The lower end of a telescoping table leg's outer tube is a bare sawn edge, and the inner tube needs a guide there. The outer tube is 25 mm in diameter, with a rolled groove 5 mm wide and 0.4 mm deep centred 12 mm from its end. The inner tube is 22 mm in diameter and slides and turns through the part. When the leg is pushed right in, a 25 mm foot comes up against it.

A 50 N knock at the foot, 130 mm below, presses the inner tube sideways against this guide with about 150 N. The next support is 67 mm higher. Hands grip the part in sun and rain. It should go on without tools or glue, 80,000 times a year.

A snap-on sleeve covers the edge and guides the tube in one moulding. I use polypropylene stabilised against sunlight, since it flexes over the tube and can be stripped off its mould core.

The lip at the bottom is 3 mm thick with a 22.3 mm bore, 0.15 mm clear of the inner tube on each side. Spread over 3 × 22 mm, the 150 N is about 2.3 MPa. The lip also covers the end of the outer tube and is the face that the foot meets.

The sleeve is 26 mm high and 28.5 mm across, with walls of about 1.5 mm. Its seat opens from 25 to 25.6 mm towards the top, which eases fitting and moulding. A round inner bead drops 0.4 mm into the groove. Only light tugs pull at the collar in use, so that shallow snap should be enough.

CAD program (OpenSCAD, mm):

```openscad
// Collar.

$fn = 96;

DRAFT = 0.5;
UPPER_D = 25;
LOWER_D = 22;
SLIDING_PLAY = 0.3;
COLLAR_D = 28.5;
COLLAR_H = 26;
COLLAR_R = 0.6;
COLLAR_TAPER = 0.3;
// the outer tube ends on the lip; its groove takes the bead SNAP_AT above that
COLLAR_LIP = 3;
SNAP_AT = 12;
SNAP_DEPTH = 0.4;
BEAD_W = 5;
ARC_STEPS = 24;

lip = (LOWER_D + SLIDING_PLAY) / 2;
seat = UPPER_D / 2;
outer = COLLAR_D / 2;
rim = seat + COLLAR_TAPER;

// What the mould's draft takes off a radius over this height.
function drafted(height) = height * tan(DRAFT);

// Points of an arc about c, from angle a0 to a1.
function arc(c, r, a0, a1) = [
    for (i = [0:ARC_STEPS])
        let (a = a0 + (a1 - a0) * i / ARC_STEPS)
        c + r * [cos(a), sin(a)]
];

// The section of a bead that stands inward from a round face.
module bead(r, z, depth) {
    arc_r = (pow(BEAD_W / 2, 2) + pow(depth, 2)) / (2 * depth);
    half = asin(BEAD_W / 2 / arc_r);
    polygon(arc([r - depth + arc_r, z], arc_r, 180 - half, 180 + half));
}

// The section of the wall and its lip, rounded at the outer bottom edge.
module wall() {
    lean = atan(COLLAR_TAPER / COLLAR_H);
    round_x = outer - COLLAR_TAPER + COLLAR_R * (tan(lean) - 1 / cos(lean));
    polygon(concat(
        [[lip, 0]],
        arc([round_x, COLLAR_R], COLLAR_R, -90, -lean),
        [
            [outer, COLLAR_H],
            [rim, COLLAR_H],
            [seat, COLLAR_LIP],
            [lip + 2 * drafted(COLLAR_LIP), COLLAR_LIP],
        ]
    ));
}

rotate_extrude()
    union() {
        wall();
        bead(rim, COLLAR_LIP + SNAP_AT, rim - seat + SNAP_DEPTH);
    }
```
